Needed: the housing round the electronics of a servo motor, 5,000 a year. It also carries a swivelling cable connector. z = 0 is the motor's rear face, y points up from the axis.
- Length 49; 69 mm round boards inside; IP65.
- Front: a shield with a collar 76.2 across and 2.5 thick, then a sealed pilot for a 74 bore, 5.5 long. Its ears, 6.4 wide, stand at (±21.5, ±35.5). M3 heads, 5.5 across, reach z = 4.9 on all but (21.5, -35.5), where a 3 mm dowel stands out 5. The housing must close on the motor's face, not on the collar.
- Rear: sealed pilot for a 74 bore; 3 mm dowel at (16.2, -37).
- M4 screws run through at (±36, ±22).
- Connector on top at z = 28: 20 mm bore, four M2.5 on a 19.8 square, 5 mm engaged, sealed base 25.7 square. Seat at most 54 above the axis.
- M5 screws with 8.5 heads pass outside at (±31.8, ±31.8).

I extrude the section in 6063-T6 with a flat pad for the connector along its top, and then machine both ends and the seat.

The pad's height follows from the M2.5 holes. They are drilled 6.8 mm deep and must stay blind to keep water out. On a plain 41 mm side only 6.3 mm of wall stands over the 72 mm bore at the screws. With the pad at 43.2 mm there is 8.6 mm. The pad is 48 mm wide, and its front edge is bevelled down to 41 mm.

At the front a recess 76.6 mm across and 2.7 mm deep clears the collar, with pockets for the ears and screw heads. The end face therefore seats on the motor. Behind it, and at the rear, 74 mm bores take the pilots.

The corners are relieved for the M5 screws. At the recess this leaves only 1.25 mm of wall there, which I accept over so short a length.

The part in CadQuery (millimetres):

```python
"""Drive housing."""

import math
import cadquery as cq

JOINT_Z = 87
DRIVE_HOUSING_L = 49
SWIVEL_Z = 115
HALF, CROWN_R = 41, 700
RELIEF, RELIEF_R, BEVEL_AT, EDGE_R = 26.5, 5, 38.4, 1.2
PAD_Y, PAD_HALF = 43.2, 24
PAD_BEVEL = PAD_Y - HALF
SCREW_A, SCREW_B = 22, 36
CAP_SCREWS = [(SCREW_B, SCREW_A), (-SCREW_B, SCREW_A), (-SCREW_B, -SCREW_A), (SCREW_B, -SCREW_A)]
M4 = dict(d=4, pitch=0.7, core=3.3, clear=4.5, tap=12, drill=14.5, head=(7, 3.1))
M2_5 = dict(d=2.5, pitch=0.45, core=2.05, clear=2.7, tap=5.7, drill=6.8, head=(4.5, 2.1))
MAIN_BORE = 74
EXTRUDED_BORE = 72
PILOT_L = 5.5
LEAD_L, LEAD_R = 1, 0.4
DOWEL_D, DOWEL_L, DOWEL_AT = 3, 10, (16.2, -37)
DOWEL_OUT = DOWEL_L / 2
DOWEL_SEAT = dict(d=DOWEL_D - 0.02, core=2.8, tap=6, drill=7.5)  # reamed as deep as a thread would be
DOWEL_HOLE = dict(d=DOWEL_D + 0.1, drill=DOWEL_OUT + 0.5)
SHIELD_COLLAR_T = 2.5
RECESS_D = 76.6
RECESS_DEPTH = SHIELD_COLLAR_T + 0.2
EAR_X, EAR_Y, EAR_W, EAR_PLAY, HEAD_POCKET_D, HEAD_POCKET = 21.5, 35.5, 6.4, 0.6, 6, 5.3
EARS = [(EAR_X, EAR_Y), (-EAR_X, EAR_Y), (-EAR_X, -EAR_Y), (EAR_X, -EAR_Y)]
SHIELD_SCREWS, SHIELD_DOWEL = EARS[:3], EARS[3]
SEAT_BORE, SEAT_SQUARE = 20, 19.8


def lean(height, angle=3):
    return height * math.tan(math.radians(angle))


def turned_part(points):
    """A closed (radius, z) outline, revolved about Z."""
    return cq.Workplane("XZ").polyline(points).close().revolve(360, (0, 0, 0), (0, 1, 0))


def tapped_hole(size):
    """A blind tapped hole from z = 0 downward."""
    r, core = size["d"] / 2, size["core"] / 2
    return turned_part([(0, 0), (r, 0), (r, -size["tap"]), (core, -size["tap"]), (core, -size["drill"]), (0, -size["drill"] - lean(core, 20))])


def dowel_hole():
    """The blind hole that slips over a dowel, from z = 0 upward."""
    r, depth = DOWEL_HOLE["d"] / 2, DOWEL_HOLE["drill"]
    return turned_part([(0, 0), (r, 0), (r, depth), (0, depth + lean(r, 20))])


def ears(width, depth):
    """The shield's four ears, which point away from the axis."""
    result = cq.Workplane()
    for x, y in EARS:
        ear = cq.Workplane().center(math.hypot(x, y) - 2, 0).slot2D(4 + width, width).extrude(depth)
        result = result.add(ear.rotate((0, 0, 0), (0, 0, 1), math.degrees(math.atan2(y, x))))
    return result.vals()


def reaches_out(edge):
    c = edge.Center()
    return max(abs(c.x), abs(c.y)) > RELIEF + 1


def body(length):
    """The padded body: crowned sides, and corners relieved for the mounting screws."""
    # where the 45 degree bevel meets the crown
    a = math.pi / 4 - math.acos((BEVEL_AT + RELIEF + CROWN_R - HALF) / 2 ** 0.5 / CROWN_R)
    u, v = HALF - CROWN_R + CROWN_R * math.cos(a), CROWN_R * math.sin(a)
    pad_side = PAD_Y - RELIEF + PAD_HALF
    return (
        cq.Workplane()
        .moveTo(u, -v)
        .threePointArc((HALF, 0), (u, v))
        .lineTo(BEVEL_AT, RELIEF)
        .lineTo(RELIEF, RELIEF)
        .lineTo(RELIEF, pad_side)
        .lineTo(PAD_HALF, PAD_Y)
        .lineTo(-PAD_HALF, PAD_Y)
        .lineTo(-RELIEF, pad_side)
        .lineTo(-RELIEF, RELIEF)
        .lineTo(-BEVEL_AT, RELIEF)
        .lineTo(-u, v)
        .threePointArc((-HALF, 0), (-u, -v))
        .lineTo(-BEVEL_AT, -RELIEF)
        .lineTo(-RELIEF, -RELIEF)
        .lineTo(-RELIEF, -BEVEL_AT)
        .lineTo(-v, -u)
        .threePointArc((0, -HALF), (v, -u))
        .lineTo(RELIEF, -BEVEL_AT)
        .lineTo(RELIEF, -RELIEF)
        .lineTo(BEVEL_AT, -RELIEF)
        .close()
        .extrude(length)
        .edges("|Z").filter(reaches_out).fillet(EDGE_R)
        .edges("|Z").filter(lambda e: not reaches_out(e)).fillet(RELIEF_R)
    )


def mouth(bore, z, way):
    """The lead-in of a bore that opens at z and runs that way."""
    return [(bore / 2 + LEAD_R, z), (bore / 2, z + way * LEAD_L)]


SEAT_L = PILOT_L + 1


def drive_seat(z, way):
    return [*mouth(MAIN_BORE, z, way), (MAIN_BORE / 2, z + way * SEAT_L), (EXTRUDED_BORE / 2, z + way * (SEAT_L + 1))]


DRIVE_FRONT, DRIVE_REAR = [(RECESS_D / 2, 0), (RECESS_D / 2, RECESS_DEPTH), *drive_seat(RECESS_DEPTH, 1)], drive_seat(DRIVE_HOUSING_L, -1)
CONNECTOR_SCREWS = [(x * SEAT_SQUARE / 2, z * SEAT_SQUARE / 2) for x in (-1, 1) for z in (-1, 1)]

length = DRIVE_HOUSING_L
housing = body(length)
housing = housing.cut(cq.Workplane().pushPoints(CAP_SCREWS).circle(M4["clear"] / 2).extrude(length))
housing = housing.cut(turned_part([(0, 0), *DRIVE_FRONT, *DRIVE_REAR[::-1], (0, length)]))
for ear in ears(EAR_W + EAR_PLAY, RECESS_DEPTH):  # room for the shield's ears and screws
    housing = housing.cut(cq.Workplane(obj=ear))
housing = housing.cut(cq.Workplane().pushPoints(SHIELD_SCREWS).circle(HEAD_POCKET_D / 2).extrude(HEAD_POCKET))
housing = housing.cut(dowel_hole().translate((*SHIELD_DOWEL, 0)))
housing = housing.cut(tapped_hole(DOWEL_SEAT).translate((*DOWEL_AT, length)))
housing = housing.cut(
    cq.Workplane("YZ")
    .polyline([(HALF, 0), (PAD_Y, 0), (PAD_Y, PAD_BEVEL)])
    .close()
    .extrude(HALF, both=True)
)

# Intercontec seat: 20 H11, four M2.5
seat_z = SWIVEL_Z - JOINT_Z
seat = cq.Workplane(cq.Plane((0, PAD_Y, seat_z), (0, 0, -1), (0, 1, 0)))
housing = housing.copyWorkplane(seat).pushPoints([(0, 0)]).cskHole(SEAT_BORE, SEAT_BORE + 0.6, 90, 12)
connector_hole = tapped_hole(M2_5).rotate((0, 0, 0), (1, 0, 0), -90)
for x, z in CONNECTOR_SCREWS:
    housing = housing.cut(connector_hole.translate((x, PAD_Y, seat_z + z)))

result = housing
```
